A robot's wrist plugs onto its forearm, and one of the drive shafts has to connect in the same push. Design the piece that joins the two shaft ends.

Measured each way from the middle of the gap between the ends:

- Each shaft starts at 1 mm with an external involute spline, module 1, 15 teeth, 20° pressure angle, 14 mm long. It measures 17 mm over the teeth, which are 1.42 mm thick on the pitch circle.
- A thinner neck follows from 15 to 26 mm, then the full 17 mm diameter.
- The joint lies inside a turning tube of 30 mm bore.
- It carries 16 Nm peak, both ways, at up to 5,660 rpm.
- It cannot be reached once the wrist is on, so it must stay in place by itself.

Quantity: 1,500 a year.

A plain sleeve with an internal spline right through does the job: it slides onto one shaft, and the other shaft enters as the wrist is pushed home. The teeth may meet end to end at first, so the forearm's shaft is rocked from its rear end until they find their gaps.

Nothing is needed to hold it. The full diameters behind the two necks are 52 mm apart and cannot enter the spline. A sleeve 51.5 mm long floats 0.5 mm between them and always covers both sets of teeth.

Outside it is 25 mm, which leaves 2.5 mm to the surrounding tube and 3.8 mm of wall over the tooth roots. Each spline end has about 190 mm² of flank in contact, so 16 Nm presses it with about 10 MPa. Unhardened C45 is enough.

It is turned from bar and the spline is broached in one pass. The tooth gaps are 0.05 mm wider than the shaft's teeth, so that the sleeve slides on.

The part in build123d (millimetres):

```python
"""A6 coupling."""

import math
from collections import namedtuple
from build123d import *

CHAMFER = 0.5
LEAD_ANGLE = 20
BACKLASH = 0.15
COUPLING_X, SPLINE_MODULE, SPLINE_L, SPLINE_NECK, SPLINE_PLAY = 549, 1, 14, 11, 0.05  # the wrist plugs into three splined sleeves here


def polar(r, angle):
    return r * math.cos(math.radians(angle)), r * math.sin(math.radians(angle))


def polygon(points):
    return Face(Wire.make_polygon(points))


def profile(points):
    """A half section (radius, height) to revolve about Z."""
    return Plane.XZ * polygon(points)


def annulus(inside, outside, z0, z1):
    return profile([(inside / 2, z0), (outside / 2, z0), (outside / 2, z1), (inside / 2, z1)])


Round = namedtuple("Round", "start outside inside grooves recesses leads", defaults=((), (), (), ()))


def contour(start, steps, sign=1, leads=()):
    """The (radius, z) corners of a row of steps, every sharp edge chamfered; sign is -1 in a bore."""
    points, z0 = [], start
    for k, (d, z1) in enumerate(steps):
        r = d / 2
        drop = [sign * (d - steps[j][0]) / 2 if 0 <= j < len(steps) else CHAMFER for j in (k - 1, k + 1)]
        rises = [next((rise for size, at, rise in leads if at == z and abs(size - d) <= CHAMFER), 0) for z in (z0, z1)]
        (a, run_a), (b, run_b) = ((rise, round(rise / math.tan(math.radians(LEAD_ANGLE)), 1)) if rise else [min(max(v, 0), CHAMFER)] * 2 for v, rise in zip(drop, rises))
        points += [(r - sign * a, z0), (r, z0 + run_a)] if a else [(r, z0)]
        points += [(r, z1 - run_b), (r - sign * b, z1)] if b else [(r, z1)]
        z0 = z1
    return [p for p, q in zip(points, [(-1, 0), *points]) if math.dist(p, q) > 1e-6]


def turn(piece):
    end = piece.outside[-1][1]
    bore = contour(piece.start, piece.inside, -1, piece.leads) if piece.inside else [(0, piece.start), (0, end)]
    revolve(profile(contour(piece.start, piece.outside, 1, piece.leads) + bore[::-1]), Axis.Z)
    for root, z0, z1 in piece.grooves:
        revolve(annulus(root, root + 20, z0, z1), Axis.Z, mode=Mode.SUBTRACT)
    for root, z0, z1 in piece.recesses:
        revolve(annulus(0, root, z0, z1), Axis.Z, mode=Mode.SUBTRACT)


def half_tooth(module, teeth, r, backlash=BACKLASH):
    """Half the angle of a 20 degree involute tooth at radius r."""
    involute = lambda a: math.tan(a) - a
    pitch_r, pressure = module * teeth / 2, math.radians(20)
    flank = math.acos(min(pitch_r * math.cos(pressure) / r, 1))
    return math.degrees((math.pi * module / 2 - backlash) / (2 * pitch_r) + involute(pressure) - involute(flank))


def spur(module, teeth, addendum=1, backlash=BACKLASH):
    root, tip = module * (teeth / 2 + addendum - 2.25), module * (teeth / 2 + addendum)
    flank = [(r, half_tooth(module, teeth, r, backlash)) for r in (root + (tip - root) * k / 6 for k in range(7))]
    edges = []
    for at in (360 * k / teeth for k in range(teeth)):
        up, down = [polar(r, at - a) for r, a in flank], [polar(r, at + a) for r, a in flank[::-1]]
        edges += [Edge.make_spline([Vector(p) for p in up]), Edge.make_three_point_arc(up[-1], polar(tip, at), down[0]), Edge.make_spline([Vector(p) for p in down]),
                  Edge.make_three_point_arc(down[-1], polar(root, at + 180 / teeth), polar(root, at + 360 / teeth - flank[0][1]))]
    return Face(Wire(edges))


def spline_teeth(d):
    return round(d / SPLINE_MODULE) - 2


SHAFT_END = COUPLING_X - 1
INPUT_START = COUPLING_X + 1
A4_SPLINE, A5_SPLINE, A6_SPLINE = ((d, SHAFT_END, 1) for d in (60, 40, 17))


def coupling(d):
    """A sleeve that floats between the shoulders behind two splines."""
    half = INPUT_START - COUPLING_X + SPLINE_L + SPLINE_NECK
    return Round(-half, [(d + 8, half - 0.5)], [(d - 2 * SPLINE_MODULE + 0.2, half - 0.5)])


def coupling_hole(d):
    return spur(SPLINE_MODULE, spline_teeth(d), 1.2, BACKLASH - SPLINE_PLAY)


d = A6_SPLINE[0]

with BuildPart() as part:
    turn(coupling(d))
    extrude(coupling_hole(d), -coupling(d).start, both=True, mode=Mode.SUBTRACT)

result = part.part
```
